A row of six power transistors hangs under a drone's speed controller, and their heat, up to 17 W, has to reach the aluminium deck below. The row is 65 mm long and 12 mm wide, and its faces are 5.2 mm above the deck. A soft heat-conducting pad, 66 x 10 mm and 1.5 mm thick, goes against the transistors and should be squeezed by a fifth. Two round nuts, 7.9 mm across and 2 mm high, stand on the deck under the row, 29 mm either side of its middle. Other nuts leave a strip at least 18 mm wide. Two such rows in each drone make 2,000 pieces a year.

The gap sets the height: 5.2 mm less the squeezed pad's 1.2 mm leaves 4 mm. Fins would have no room and no air there, so a solid bar that passes heat down to the deck is the right shape.

I saw it from 6061-T6 flat bar, 15 x 4 mm, in lengths of 72 mm, which covers the whole row with a little to spare. Two flat-bottomed pockets, 8.5 mm across and 2.5 mm deep, are milled into the underside to clear the nuts by 0.3 mm round and 0.5 mm above. They also keep the bar from sliding, so it needs no screws: the squeezed pad presses it on the deck, with thermal paste beneath.

At 17 W the pad costs about 5 K (17 x 0.0012 / (6 x 0.00066), at 6 W/mK) and the 4 mm of aluminium less than 1 K. More metal would gain nothing. The bar is anodised black.

CAD program (CadQuery, mm):

```python
"""Heat sink. A bar under a row of transistors. It lies on the deck, in thermal paste, so that deck and arms shed the heat in the propellers' wash."""

import math
import cadquery as cq

BOLT_R = (41, 72)  # arm bolts, along the arm
SINK_L, SINK_W, SINK_T, SINK_POCKET = 72, 15, 4, (8.5, 2.5)  # its pockets sit over two arm nuts
SINK_Y = BOLT_R[0] / math.sqrt(2)

pockets = (
    cq.Workplane("XY")
    .pushPoints([(-SINK_Y, 0), (SINK_Y, 0)])
    .circle(SINK_POCKET[0] / 2)
    .extrude(SINK_POCKET[1])
)

result = (
    cq.Workplane("XY")
    .box(SINK_L, SINK_W, SINK_T, centered=(True, True, False))
    .cut(pockets)
)
```
